Between two rows of upright 18650 cells in a battery pack, this part keeps the cells apart and holds them by itself until they are welded and wrapped. Measured from its centre, nine cells (18.4 mm nominal, 18.2 to 18.5 mm, 65 mm long, 45 g) stand with their axes 8.6 mm in front, at x = −80.75 to +71.25 mm in 19 mm steps, and nine more 8.6 mm behind, at −71.25 to +80.75 mm; a tenth may stand one step further, at +90.25 mm in front or −90.25 mm behind. Cells enter from the side and may later be pushed out lengthwise, each needs about 0.9 N of endwise grip, and an identical part follows every 17.2 mm, so neither may cross the cells' centre line. It must stay 0.3 mm inside both cell ends, weigh at most 30 g, be V-0 and keep its shape at 80 °C; 400,000 are needed a year.

Only 0.6 mm separates cells in a row, so the grip comes from slim prongs that spring. At 400,000 a year I mould the part in flame-retardant ABS, in a tool that opens square to the faces. The 18.6 mm seats span under half a circle and need no slides.

A 1.22 mm wavy wall separates the rows. Three 4.5 mm ribs carry its crests out into prongs that end 8.2 mm from the middle plane, 0.4 mm short of the cells' centre line. Pinching mouths are 18.05 mm wide. Outer ribs pinch alternate cells and the middle rib the others, so prongs between seats have flared backs with room to spring.

Flutes 1.6 mm deep core out the crests and save about 7 g, for a mass near 28 g (23.8 cm³ at the flame-retardant grade's 1.17 g/cm³). The height of 64 mm leaves 0.5 mm at each cell end. A half seat at one end of each face takes the tenth cell without gripping it. Grip on the smallest cells, and V-0 at this wall, are still to be tested.

CAD program (CadQuery, mm):

```python
"""Spacer strip."""

from math import cos, radians, sin, sqrt, tan
import cadquery as cq

SEATS = 9
PITCH = 19
ROW_PITCH = 17.2
STAGGER = PITCH / 2
CELL_D = 18.4
SEAT_PLAY = 0.2
SEAT_D = CELL_D + SEAT_PLAY  # mates with cell 18650
SEAT_Y = (ROW_PITCH + SEAT_PLAY) / 2  # the cell lies on the seat's floor, which sets the row pitch
PINCH = 0.35  # a pair of prongs springs open by so much as the cell goes in
MOUTH = CELL_D - PINCH
FLARE = 14  # degrees on a prong's back, which leave it room to spring toward the next cell
TIP_R = 0.2  # lead-in that spares the sleeve
END_LAND = 0.75  # from the last prong's centre line to the end face
STRIP_L = SEATS * PITCH + STAGGER + 2 * END_LAND
STRIP_H = 64  # centred on the cells, so that edges and gate scars stay clear of both welding faces
OVER_CRESTS = 7.5
OVER_PRONGS = 16.4
CREST_R = 1.5
RIBS = 3
RIB_T = 4.5
RIB_PITCH = (STRIP_H - RIB_T) / (RIBS - 1)
FLUTE_D = 5.5
FLUTE_DEPTH = 1.6
FRONT_DRAFT = 1.5  # degrees from the strip's middle plane
BACK_DRAFT = 0.5  # less, so that the moulding stays on the ejector half
FRONT_SLOPE, BACK_SLOPE = tan(radians(FRONT_DRAFT)), tan(radians(BACK_DRAFT))
FIRST_SEAT_X = -((SEATS - 1) * PITCH + STAGGER) / 2
FRONT, BACK = 0, 180  # the back face is the front face turned half round


def seat_places(count=SEATS + 1):
    """Seat axes on one face of the strip; the last is the half seat at its end."""
    return [(FIRST_SEAT_X + i * PITCH, -SEAT_Y) for i in range(count)]


def at_seats(tool, face, places):
    """Copies of a tool at the given seats of one face."""
    return (
        cq.Workplane()
        .pushPoints(places)
        .eachpoint(lambda seat: tool.val().moved(seat))
        .rotate((0, 0, 0), (0, 0, 1), face)
    )


def drafted_outline(width, depth):
    """Corners (y, across) of a section that narrows by the draft toward both faces of the strip."""
    reach, half = depth / 2, width / 2
    side = [(reach, half - BACK_SLOPE * reach), (0, half), (-reach, half - FRONT_SLOPE * reach)]
    return side + [(y, -across) for y, across in reversed(side)]


def mouth(pinching):
    """A seat between two prongs: narrowed by two flats that pinch the cell, or flared."""
    radius = SEAT_D / 2
    if pinching:
        foot = x = MOUTH / 2
        y = sqrt(radius**2 - x**2)
    else:
        foot = radius / cos(radians(FLARE))
        x, y = radius * cos(radians(FLARE)), radius * sin(radians(FLARE))
    return (
        cq.Workplane()
        .moveTo(-foot, 0)
        .lineTo(-x, y)
        .threePointArc((0, radius), (x, y))
        .lineTo(foot, 0)
        .close()
        .extrude(RIB_T, both=True)
    )


def flutes(slope):
    """The hollows in one seat's floor, between the ribs, which core out the crest behind."""
    radius, half = FLUTE_D / 2, (RIB_PITCH - RIB_T) / 2
    floor = half - slope * radius
    hollow = (
        cq.Workplane("XZ")
        .polyline([(0, -half), (radius, -floor), (radius, floor), (0, half)])
        .close()
        .revolve(360, (0, 0, 0), (0, 1, 0))
        .translate((0, SEAT_D / 2 + FLUTE_DEPTH - radius, 0))
    )
    return hollow.translate((0, 0, -RIB_PITCH / 2)).union(hollow.translate((0, 0, RIB_PITCH / 2)))


def blank(depth, amount):
    """The strip's plan, with its drafted end faces, before the seats are cut; extruded both ways."""
    corners = [(across, y) for y, across in drafted_outline(STRIP_L, depth)]
    return cq.Workplane().polyline(corners).close().extrude(amount, both=True)


# Draft on the ribs' flat faces
drafted_bar = (
    cq.Workplane("YZ")
    .polyline(drafted_outline(RIB_T, ROW_PITCH))
    .close()
    .extrude(STRIP_L, both=True)
)

# Ribs at top, middle and bottom, of which the seats leave round-tipped prongs. The outer ribs pinch
# every second cell and the middle rib those between, so that each prong presses on one cell only
ribs = cq.Workplane()
for tier in range(RIBS):
    rib = blank(OVER_PRONGS, RIB_T)
    for first in (0, 1):
        for face in (FRONT, BACK):
            rib = rib.cut(at_seats(mouth(first == tier % 2), face, seat_places()[first::2]))
    rib = rib.edges("|Z").edges("<Y or >Y").fillet(TIP_R)
    ribs.add(rib.intersect(drafted_bar).translate((0, 0, (tier - 1) * RIB_PITCH)))

# Wavy wall with rounded crests
seat = cq.Workplane().circle(SEAT_D / 2).extrude(RIB_PITCH, both=True)
inner = STRIP_L / 2 - END_LAND
wall = (
    blank(OVER_CRESTS, RIB_PITCH)
    .cut(at_seats(seat, FRONT, seat_places()))
    .cut(at_seats(seat, BACK, seat_places()))
    .edges("|Z")
    .filter(lambda e: abs(e.Center().x) < inner)
    .fillet(CREST_R)
)
strip = wall.union(ribs)

# Flutes in the whole seats
for face, slope in ((FRONT, FRONT_SLOPE), (BACK, BACK_SLOPE)):
    strip = strip.cut(at_seats(flutes(slope), face, seat_places(SEATS)))

result = strip
```
